A sealed oil brake needs somewhere for its oil to go as it warms, and some in hand against leaks. This piston separates that oil from a spring in a vented bore.

Depths count from the brake body's rear face:
- Bore: 30 mm, bare aluminium, ending in a shoulder at 94 mm deep. Beyond it a 25 mm bore runs on to 123 mm.
- A closing plug's nose, 20 mm across, stops the piston at 35 mm.
- Oil is on the plug's side, the spring on the other.
- Travel: at least 12 mm toward the plug and 25 mm toward the shoulder, from a filled position at 47 mm.
- Spring: 24 mm outside, 107 mm free, 1.86 N/mm, standing on the bore's bottom. The filled oil should be at about 1.1 bar.
- It must follow small changes of volume without sticking.
- 300 a year.

Between plug and shoulder there are 59 mm, and the travel takes 37, so the piston is 22 mm long.

The spring decides where its seat lies. For 1.1 bar on 707 mm² it must push with about 78 N, which means 42 mm of compression and a length of 65 mm. That puts the seat 11 mm behind the oil face. I make it 10 mm, where the spring is 66 mm long and pushes with 76 N, or 1.08 bar. So I bore the back 12 mm deep and 25 mm wide, which also guides the spring and leaves a 2.4 mm wall.

One O-ring of 2.5 mm cord sits in the solid part, 3 mm from the oil face. Its groove squeezes it by only 12%, to keep friction low at such small pressures.

Phosphor bronze slides in bare aluminium without seizing. The piston is turned to 29.9 mm, and the oil end, which goes in last, needs no taper beyond the 1 mm it has.

CAD program (CadQuery, mm):

```python
"""Reserve piston. Z runs from its oil face, 47 mm deep in the brake body when filled, toward the spring."""

import cadquery as cq

run = 0.05
light_squeeze, gland = 0.88, 1.35  # depth and width of an O-ring's groove, in cords
reserve_d = 30
reserve_l = 22
reserve_floor = 10


def outer_groove(bore_d, cord, z, deep):
    """A ring to cut from a piston that runs in the bore."""
    return (
        cq.Workplane("XY", origin=(0, 0, z))
        .circle(bore_d / 2 + 0.5)
        .circle(bore_d / 2 - deep * cord)
        .extrude(round(gland * cord, 1))
    )


reserve_spring_d = 24
reserve_outside = [
    (0, 0),
    ((reserve_d - 1) / 2, 0),
    (reserve_d / 2 - run, 1),
    (reserve_d / 2 - run, reserve_l),
    (0, reserve_l),
]
reserve_groove = outer_groove(reserve_d, 2.5, 3, light_squeeze)

result = (
    cq.Workplane("XZ")
    .polyline(reserve_outside)
    .close()
    .revolve(360, (0, 0, 0), (0, 1, 0))
    .cut(reserve_groove)
    .faces(">Z")
    .workplane(origin=(0, 0, reserve_l))
    .hole(reserve_spring_d + 1, reserve_l - reserve_floor)
)
```
